The back of a two-bay prize cabinet needs a cover that goes on last, after the mechanisms have been slid in from behind. It must not be removable from outside.

With x from the centre and z from the floor, it lies against rear flanges on the two side walls and the central partition. These have 4.5 mm holes at x ±278 and −11.5, each at z 960 and 1150. Screws can be driven only from inside the bays. The cabinet is 580 mm wide.

At the top, the ceiling has a lip that hangs down outside the cover to z 1318; the space behind the lip is open up to z 1332. Below, a hinged service door overlaps the cover up to z 914, with its top flange 2.8 mm clear of it, and its upper hinge lug is welded on from z 915 to 928. Two acrylic mirrors are glued to the inside. The cabinet holds mains parts, and the cover is earthed only through its screws. 600 a year, indoors.

Every edge of this cover is backed or overlapped by a neighbour, so it can stay a flat sheet: 1.2 mm DC01, laser cut to 580 × 424 mm, with no folds.

It runs from z 906 to 1330. The top tucks 12 mm behind the ceiling's lip, which holds it without screws, and 2 mm stay free above it. The bottom ends 8 mm below the service door's upper edge. A slit of 2.8 mm stays between the door's top flange and the cover. It is too narrow for a finger, and the lap hides it from straight behind, but a thin wire can still be pushed in steeply from above, so the mains terminals behind the door must be covered.

Six 5.4 mm holes take M4 clinch nuts. The screws come from inside the bays, and from behind there is no head to turn. The price is that the upper 180 mm has no fastening except the lip.

The hinge lug is welded on before powder coating, and the mirrors are glued on afterwards. The inner face round the six holes and the nuts' threads stay free of powder, because the screws earth the cover to the flanges, which must be bare there too.

CAD program (CadQuery, mm):

```python
"""Rear cover. The back wall of both bays, screwed from inside them; y is the height above the floor.

Drawn as seen from behind: x runs opposite to the cabinet's x, and z = 0 is the inner face.
"""

import cadquery as cq

T = 1.2  # cabinet sheet
CLINCH = {3: (4.2, 6.3, 1.5), 4: (5.4, 7.9, 2)}  # self-clinching nuts: shank, body, height
HALF_W = 290
Z_HEADER = 1338
REAR_FLANGE = 20
COVER_SCREWS = [(x, z) for x in (-HALF_W + 12, -11.5, HALF_W - 12) for z in (960, 1150)]  # their heads lie inside the bays
Z_COVER, COVER_LAP = 906, 12  # the rear cover's lower edge, and how far its top lies behind the ceiling's flange

result = (
    cq.Workplane("XY", origin=(0, Z_COVER, 0))
    .box(2 * HALF_W, Z_HEADER - REAR_FLANGE + COVER_LAP - Z_COVER, T, centered=(True, False, False))
    .cut(
        cq.Workplane("XY")
        .pushPoints([(-x, z) for x, z in COVER_SCREWS])
        .circle(CLINCH[4][0] / 2)
        .extrude(T)
    )
)
```
